We need 2,400 shafts a year for a camera gimbal's motor joints. Each one carries the turning half and lets the cables through. Measure from the joint's fixed face, z = 0, positive toward the turning cup.

Two ball bearings, 4 mm bore and 3 mm wide, stand at z = −3 to 0 and 3.3 to 6.3, with a loose spacer between their inner rings. Everything on the shaft goes on from the negative end: a 0.1 mm shim behind the rear bearing, an M4 x 0.5 nut 1.5 mm thick, then a ring magnet, 4 mm bore and 1 mm thick.

The aluminium cup has a 5.00 mm bore from z = 6.6 to 9.4, with a 0.3 mm chamfer at its far end. The cup must not slide off toward +z. Past z = 9.4 there is 0.7 mm, because the cables turn there.

A cable plug 2.6 mm wide must pass endwise. The worst bending moment is 576 N mm, at the middle of the front bearing.

The plug sets the bore at 2.8 mm and the bearings set the outside at 4 mm, so only 0.6 mm of wall is left at the journal. Under the thread, whose root is 3.39 mm, it is about 0.3 mm, but that end carries only the nut's pull and no bending. At the front bearing the section modulus is 4.7 mm³, and 576 N mm gives 122 MPa. Stainless steel 420, hardened to 48 HRC, carries that easily and keeps the journal from wearing.

The shaft is turned, drilled and threaded from bar, then hardened. Journal and press seat are ground afterwards.

The journal is 3.99 mm and the thread's crest 3.96 mm, so the bearings slide over the thread without catching. The thread runs 0.4 mm into the rear bearing, which lets the nut clamp the shim, both inner rings and the spacer against the seat's step at z = 6.3.

The press seat is 5.03 mm, with a tapered start. Beyond the cup a flange, 6.6 mm across and 0.5 mm thick, holds the cup on even if the press fit loosens. The bore flares at the flange so that the cables don't bend over a sharp edge.

The part in FreeCAD (millimetres):

```python
"""Hollow shaft. Hardened and ground, and pressed into the turning cup; its flange carries what hangs on the joint"""

import FreeCAD as App
import Part
from FreeCAD import Vector

GAP = 0.3
LEAD = 0.3
TUBE_L = 6.3
HUB_BACK = -3
BEARING_BORE = 4
JOURNAL_D, CREST_D = BEARING_BORE - 0.01, BEARING_BORE - 0.04  # the inner rings slide over thread and journal, and the nut clamps them
WEB_T = 2.8
WEB_Z = TUBE_L + GAP
WEB_END = WEB_Z + WEB_T
SHAFT_BORE, SHAFT_SEAT_D, SHAFT_PRESS, SHAFT_FLANGE_D, SHAFT_FLANGE_T = 2.8, 5, 0.03, 6.6, 0.5
SHAFT_THREAD_Z = -2.6
SHIM_T = 0.1
NUT_T = 1.5
MAGNET_T = 1
SHIM_Z = HUB_BACK - SHIM_T
NUT_Z = SHIM_Z - NUT_T
SHAFT_END = NUT_Z - MAGNET_T
SEAM = 0.15


def turned(*outline):
    """A solid of revolution about Z, from (diameter, z) corners."""
    points = [Vector(d / 2, 0, z) for d, z in outline]
    profile = Part.Face(Part.makePolygon(points + points[:1]))
    return profile.revolve(Vector(0, 0, 0), Vector(0, 0, 1), 360)


def shaft_outline():
    """(diameter, z) from the threaded end to the flange."""
    seat, top = SHAFT_SEAT_D + SHAFT_PRESS, WEB_END + SHAFT_FLANGE_T
    return [(CREST_D - 2 * LEAD, SHAFT_END), (CREST_D, SHAFT_END + LEAD), (CREST_D, SHAFT_THREAD_Z), (JOURNAL_D, SHAFT_THREAD_Z), (JOURNAL_D, TUBE_L),
            (SHAFT_SEAT_D - 0.1, TUBE_L), (seat, WEB_Z), (seat, WEB_END), (SHAFT_FLANGE_D, WEB_END), (SHAFT_FLANGE_D, top)]


top = WEB_END + SHAFT_FLANGE_T
shaft = turned(*shaft_outline(), (SHAFT_BORE + 2 * SHAFT_FLANGE_T, top), (SHAFT_BORE, WEB_END), (SHAFT_BORE, SHAFT_END + SEAM), (SHAFT_BORE + 2 * SEAM, SHAFT_END))

result = shaft
Part.show(result)
```
